A rocker of a small off-road robot consists of two 4 mm plates, 42 mm apart. This part joins them and lets them turn on a fixed axle. Zero is the inner plate's face towards the gap; positive is outward.

- Bearings: sealed, 52 mm outside, 7 mm wide, at -22 to -15 and 8 to 15, with a spacer between their outer rings.
- Inner plate: 58.2 mm bore, four screw places on a 72 mm circle at 45 degrees. A cap screws on through it.
- Outer plate: 58 mm bore, four places on a 74 mm circle at 0 degrees.
- The plates' far ends share pins, so neither may slip round.
- A circlip at 18 is fitted from outside.
- Two cables leave between the plates at 32, 25 degrees above horizontal, front and rear. Their plugs are 13.5 mm across corners.

Load: 220 N upward at 92. Six a year.

Both bearings should sit in one bore, so I turn the hub from thick 6061 tube. The 220 N load, 110.5 mm from the inner bearing, puts 220 x 110.5 / 30 = 810 N on the outer one.

The 51.99 mm bore is a press fit and ends at a 49 mm lip. Beyond the lip it opens to 58 mm, so circlip pliers can reach in. A 57.96 mm nose passes freely through the inner plate and holds the inner bearing.

The body is 84 mm across, wide enough for four M4 threads in each face. Screws alone could let a plate creep round, so two places on each face are also bored 5.98 mm for hollow dowels.

Two 16 mm side holes pass the cables' plugs. Six blind holes, 10 mm wide and 37 mm deep, save nearly 50 g. No oil hole leads to the spacer between the bearings. They are sealed, so it would oil nothing and let water in from above.

The part in build123d (millimetres):

```python
"""Rocker hub."""

import math
from build123d import *

PITCH = {2: 0.4, 2.5: 0.45, 3: 0.5, 4: 0.7, 5: 0.8, 6: 1, 8: 1.25, 12: 1.75, 16: 1}
CORE = {2: 1.6, 2.5: 2.05, 3: 2.5, 4: 3.3, 5: 4.2, 6: 5, 8: 6.8, 12: 10.2}
SLIP = 0.04
TIGHT = 0.01
LEAD_IN = 0.5
DRILL_POINT = 140
SHEET = 4
INNER_W, PLATE_GAP = 148, 42
HUB_W = INNER_W + SHEET
HUB_D, HUB_BORE, HUB_PCD, HUB_LIP_D, HUB_THREAD = 84, 58, 74, 49, 15
HUB_CELL_D, HUB_CELL_DEPTH, HUB_CELL_ANGLES = 10, 37, (67.5, 112.5, 202.5, 247.5, 292.5, 337.5)  # blind holes under the inner plate
PLATE_DOWEL, PLATE_DOWEL_IN = (4.3, 6, 8), 4.5  # hollow dowels round two screws of each plate clock it on the hub
ROCKER_BEARING, ROCKER_BEARING_W = (40, 52, 7), (130, 160)  # 6808
CAP_PCD = 72
LEAD_HOLE_D = 16
LEAD_HOLE_W = 184
LEAD_HOLE_ANGLE = 25


def polar(r, angle, centre=(0, 0)):
    return (centre[0] + r * math.cos(math.radians(angle)), centre[1] + r * math.sin(math.radians(angle)))


def around(pcd, count, start=0, centre=(0, 0)):
    return [polar(pcd / 2, start + 360 * k / count, centre) for k in range(count)]


def broken(points):
    """A turned profile (r, z) in which a third number chamfers that corner."""
    out = []
    for k, (r, z, *size) in enumerate(points):
        for r1, z1, *_ in (points[k - 1], points[(k + 1) % len(points)]) if size else ():
            f = size[0] / math.hypot(r1 - r, z1 - z)
            out.append((r + (r1 - r) * f, z + (z1 - z) * f))
        out += [] if size else [(r, z)]
    return out


def section(points):
    with BuildSketch(Plane.XZ) as sketch:
        with BuildLine():
            Polyline(*broken(points), close=True)
        make_face()
    return sketch.sketch


def point_of(d):
    return d / 2 / math.tan(math.radians(DRILL_POINT / 2))


def core_depth(d, thread):
    return thread + 3 * PITCH[d]


def drilled(d, depth):
    """The room of a blind hole below z = 0."""
    with BuildPart() as hole:
        revolve(section([(0, 0), (d / 2, 0), (d / 2, -depth), (0, -depth - point_of(d))]), Axis.Z)
    return hole.part


def tapped(d, thread):
    """The room of a blind tapped hole below z = 0."""
    r, depth = CORE[d] / 2, core_depth(d, thread)
    with BuildPart() as hole:
        revolve(section([(0, 0), (d / 2, 0), (d / 2, -thread), (r, -thread), (r, -depth), (0, -depth - point_of(2 * r))]), Axis.Z)
    return hole.part


def facing(origin, way):
    return Plane(origin, z_dir=way).location


HUB_SCREWS, CAP_SCREWS = around(HUB_PCD, 4), around(CAP_PCD, 4, 45)
OUTER_DOWELS, INNER_DOWELS = HUB_SCREWS[::2], CAP_SCREWS[:2]
HUB_CELLS = [polar((HUB_D + HUB_BORE) / 4, angle) for angle in HUB_CELL_ANGLES]
HUB_HOLES = [(LEAD_HOLE_ANGLE, LEAD_HOLE_W, LEAD_HOLE_D), (180 - LEAD_HOLE_ANGLE, LEAD_HOLE_W, LEAD_HOLE_D)]  # angle, place, diameter


def hub_profile():
    nose, shoulder = ROCKER_BEARING_W[0] - HUB_W, ROCKER_BEARING_W[1] + ROCKER_BEARING[2] - HUB_W
    seat, spigot = (ROCKER_BEARING[1] - TIGHT) / 2, (HUB_BORE - SLIP) / 2
    return [(seat, nose + 0.2, LEAD_IN), (spigot, nose + 0.2, LEAD_IN), (spigot, 0), (HUB_D / 2, 0, LEAD_IN), (HUB_D / 2, PLATE_GAP, LEAD_IN), (HUB_BORE / 2, PLATE_GAP, 0.3),
            (HUB_BORE / 2, shoulder + 2), (HUB_LIP_D / 2, shoulder + 2, 0.3), (HUB_LIP_D / 2, shoulder), (seat, shoulder)]


UP = (Align.CENTER, Align.CENTER, Align.MIN)
DOWN = (Align.CENTER, Align.CENTER, Align.MAX)

with BuildPart() as hub:
    revolve(section(hub_profile()), Axis.Z)
    with Locations(*[(*at, PLATE_GAP) for at in HUB_SCREWS], *[facing((*at, 0), (0, 0, -1)) for at in CAP_SCREWS]):
        add(tapped(4, HUB_THREAD), mode=Mode.SUBTRACT)
    with Locations(*[(*at, PLATE_GAP) for at in OUTER_DOWELS], *[facing((*at, 0), (0, 0, -1)) for at in INNER_DOWELS]):
        Cylinder(PLATE_DOWEL[1] / 2 - TIGHT, PLATE_DOWEL_IN + 0.5, align=DOWN, mode=Mode.SUBTRACT)
    with Locations(*[facing((*at, 0), (0, 0, -1)) for at in HUB_CELLS]):
        add(drilled(HUB_CELL_D, HUB_CELL_DEPTH), mode=Mode.SUBTRACT)
    for angle, w, d in HUB_HOLES:
        with Locations(facing((0, 0, w - HUB_W), (*polar(1, angle), 0))):
            Cylinder(d / 2, HUB_D, align=UP, mode=Mode.SUBTRACT)

result = hub.part
```
